Side closure for the folding wall of an outdoor drone dock. The wall's frame ends at each side in an upright box section with a 3 mm wall, between the open ends of a heel tube (90 x 90) and a toe tube (40 x 90).

- It covers the whole side, 2,278 mm from toe to heel and 90 mm high, and closes both tube ends against water.
- The gap between the wall's frame and the door frame is 13 mm, and most of it must stay free for movement.
- A lock bolt of 14 mm diameter passes through it into the upright, 228 mm from the toe end and 6.2 mm off the middle line, toward the inner sheet.
- In a storm the bolt carries 2.0 kN across its axis. The wall may sit up to 2 mm off its nominal place.
- 60 a year.

This is a cover that also has to stand up to a bolt. A flat strip of 2 mm S235 does both. Even if it took the whole 2.0 kN alone, the pressure under the bolt would be 2,000 / (14 × 2) = 71 MPa, and the upright behind it shares the load. It is thick enough to weld to the tube ends.

The hole is 20 mm, which leaves 3 mm round the bolt. That covers the 2 mm the wall may be out of place, so the bolt still finds its way in.

The laser cuts outline and hole in one go, and nothing is folded. The strip is welded to heel, toe and upright, and painted with the wall. Both sides of the wall use the same piece.

The model, in CadQuery:

```python
"""Leaf edge: the strip that closes the wall's side.

x runs from the toe end (-2288) to the heel end (-10), so the origin lies 10 mm beyond the heel; y = 0 is the middle line, and +y points to the inner sheet.
"""

import cadquery as cq

FLOOR = 150
JAMB = (100, 60, 4)
LEAF_TOE = -2288
HINGE_Y, HINGE_Z = 40, 100
SKIN_IN = 1.2
HEEL = (90, 90, 4)
LEAF_EDGE = 2
LEAF_MID = FLOOR - SKIN_IN - HEEL[1] / 2
LUG_REACH = 50
HEEL_Y = HINGE_Y - LUG_REACH
LATCH_Z = 2200
LATCH_HOLE = 20

LATCH_SEAT = (HINGE_Y + HINGE_Z - LATCH_Z, HINGE_Z + JAMB[0] / 2 - HINGE_Y - LEAF_MID)

strip = (
    cq.Workplane("XY")
    .box(HEEL_Y - LEAF_TOE, HEEL[1], LEAF_EDGE)
    .translate(((LEAF_TOE + HEEL_Y) / 2, 0, 0))
    .faces(">Z")
    .workplane(origin=(0, 0, 0))
    .pushPoints([LATCH_SEAT])
    .hole(LATCH_HOLE)  # takes the latch bolt
)

result = strip
```
